This part fixes the height of an upright heating element of 0.6 kg and holds its upper end 57.5 in front of a steel back plate. From its seat on the element's axis, an end cap of 32 diameter lies below, an M5 rod passes through, a 5 mm peg points up 11.5 towards the plate, and two M4 studs stand out of the plate at 24 to each side, 8.5 below the seat; their flange nuts, 10 across, are tightened from the front past the cap. A yearly 2,000 are needed.

Since this end sets the height, its stud holes are round, 4.5 mm for M4, and leave only a little play.

It is 2 mm galvanised steel, laser cut and bent once, with the leg pointing down 16 mm to the studs. The leg is 62 mm wide because the studs stand on either side of the cap: the nuts begin 19 mm from the centre and the cap ends at 16, so a nut driver passes.

From a 12 mm nose radius round the rod, the arm widens to the full 62 mm at 46 mm from the axis, so the sheet is widest near the bend, where the weight bends it most. The rod and the peg each have a 5.5 mm hole. The leg's lower corners are rounded to 3 mm for handling.

CAD program (CadQuery, mm):

```python
"""Top bracket."""

import cadquery as cq

SIDES = (-1, 1)
M4_HOLE, M5_HOLE = 4.5, 5.5
WALL_Y = 100
PLATE_T = 1.5
PLATE_Y = WALL_Y - PLATE_T
AXIS_Y = 41
PEG_Y = 11.5
BRACKET_T = 2
REACH, NOSE_R, CORNER_R = PLATE_Y - AXIS_Y, 12, 3
TOP_W, TOP_SHOULDER, TOP_LEG = 62, 46, 16
TOP_STUDS = [(s * 24, -8.5) for s in SIDES]


def arm(width):
    """A bracket's arm from above, with holes for the rod and the cap's peg."""
    return (
        cq.Workplane("XY")
        .moveTo(-NOSE_R, 0)
        .threePointArc((0, -NOSE_R), (NOSE_R, 0))
        .lineTo(width / 2, TOP_SHOULDER)
        .lineTo(width / 2, REACH)
        .lineTo(-width / 2, REACH)
        .lineTo(-width / 2, TOP_SHOULDER)
        .close()
        .pushPoints([(0, 0), (0, PEG_Y)])
        .circle(M5_HOLE / 2)
    )


bracket = (
    cq.Workplane("YZ")
    .moveTo(REACH, -TOP_LEG)
    .lineTo(REACH, -BRACKET_T)
    .tangentArcPoint((REACH - 2 * BRACKET_T, BRACKET_T), relative=False)
    .lineTo(-NOSE_R, BRACKET_T)
    .lineTo(-NOSE_R, 0)
    .lineTo(REACH - 2 * BRACKET_T, 0)
    .tangentArcPoint((REACH - BRACKET_T, -BRACKET_T), relative=False)
    .lineTo(REACH - BRACKET_T, -TOP_LEG)
    .close()
    .extrude(TOP_W / 2, both=True)
    .intersect(arm(TOP_W).extrude(TOP_LEG, both=True))
)
bracket = bracket.edges("|Y").edges("<Z").fillet(CORNER_R)

studs = (
    cq.Workplane("XZ", origin=(0, REACH, 0))
    .pushPoints(TOP_STUDS)
    .circle(M4_HOLE / 2)
    .extrude(BRACKET_T)
)

result = bracket.cut(studs)
```
